A torsion spring on the side of a moving tower carries part of a head's weight. One part must hold the spring, take its short leg and cover it. Datum: the coil's axis on the tower's flat side; x toward the front, y up.

- Spring: 1.8 mm wire, coil 14.2 mm inside and 17.8 mm outside, reaching 10 mm out from the tower. It tightens as it is wound.
- The long leg leaves forward from the top of the coil. It swings between 14° above and 36° below the horizontal.
- The short leg, 18 mm long, runs back and down, and needs a round rest 8 mm in diameter at x = -19, y = 0. It presses there with about 35 N.
- The tower has an M5 thread on the axis and an M4 thread at the rest.
- Fingers come near, and the wire must not squeal.
- 100 a year.

Wire rubs on this part at every stroke, so I choose acetal, which slides dry and quietly. At 100 a year it is milled from plate in two set-ups.

It is a cup 48 mm across and 13.5 mm deep, open toward the tower. The inside is 11 mm deep, so the spring has about 1 mm of room under a 2.5 mm cover. A 12 mm hub keeps the coil in place, with 2.2 mm of play for the coil to shrink into.

The short leg rests on an 8 mm post that grows out of the rim. The M4 screw runs through the post, so steel backs the plastic where the 35 N acts, and two screws keep the cup from turning. The M5 screw goes through the hub.

At the front the rim is cut away from y = -12 to 15. Where the long leg crosses the rim it moves between about -8 and 14, so it never touches the edge.

CAD program (FreeCAD, mm):

```python
"""Drum."""

import math

import FreeCAD as App
import Part
from FreeCAD import Vector

CLEAR = {2: 2.4, 2.5: 2.9, 3: 3.4, 4: 4.5, 5: 5.5}
DRUM_D = 48
DRUM_H = 13.5
DRUM_WALL = 2.5
DRUM_HUB = 12
DRUM_STOP = 19
DRUM_STOP_D = 8


def hollow_face(r_wall, r_post, r):
    """The round hollow less the post, with the corners between them rounded."""
    # centre of the upper rounding, tangent to the wall and to the post
    x = -((r_wall - r) ** 2 + DRUM_STOP**2 - (r_post + r) ** 2) / (2 * DRUM_STOP)
    y = math.sqrt((r_wall - r) ** 2 - x**2)
    centre = Vector(x, y, 0)
    post = Vector(-DRUM_STOP, 0, 0)
    to_wall = centre / (r_wall - r)
    to_post = (post - centre) / (r_post + r)
    middle = to_wall + to_post
    middle.normalize()

    on_wall = centre + to_wall * r
    on_round = centre + middle * r
    on_post = centre + to_post * r

    def low(p):
        return Vector(p.x, -p.y, 0)

    arcs = [
        Part.Arc(on_wall, Vector(r_wall, 0, 0), low(on_wall)),
        Part.Arc(low(on_wall), low(on_round), low(on_post)),
        Part.Arc(low(on_post), Vector(r_post - DRUM_STOP, 0, 0), on_post),
        Part.Arc(on_post, on_round, on_wall),
    ]
    return Part.Face(Part.Wire([a.toShape() for a in arcs]))


room = DRUM_H - DRUM_WALL
drum = Part.makeCylinder(DRUM_D / 2, DRUM_H)

# the short leg bears on this post, and the second screw clamps through it
hollow = hollow_face(DRUM_D / 2 - 2, DRUM_STOP_D / 2, 1.6)
drum = drum.cut(hollow.extrude(Vector(0, 0, room)))

window = Part.makeBox(DRUM_D, 27, room, Vector(0, -12, 0))  # the long leg swings in this window
drum = drum.cut(window).removeSplitter()

drum = drum.fuse(Part.makeCylinder(DRUM_HUB / 2, room)).removeSplitter()
drum = drum.cut(Part.makeCylinder(CLEAR[5] / 2, DRUM_H))
drum = drum.cut(Part.makeCylinder(CLEAR[4] / 2, DRUM_H, Vector(-DRUM_STOP, 0, 0)))

result = drum.removeSplitter()
Part.show(result)
```
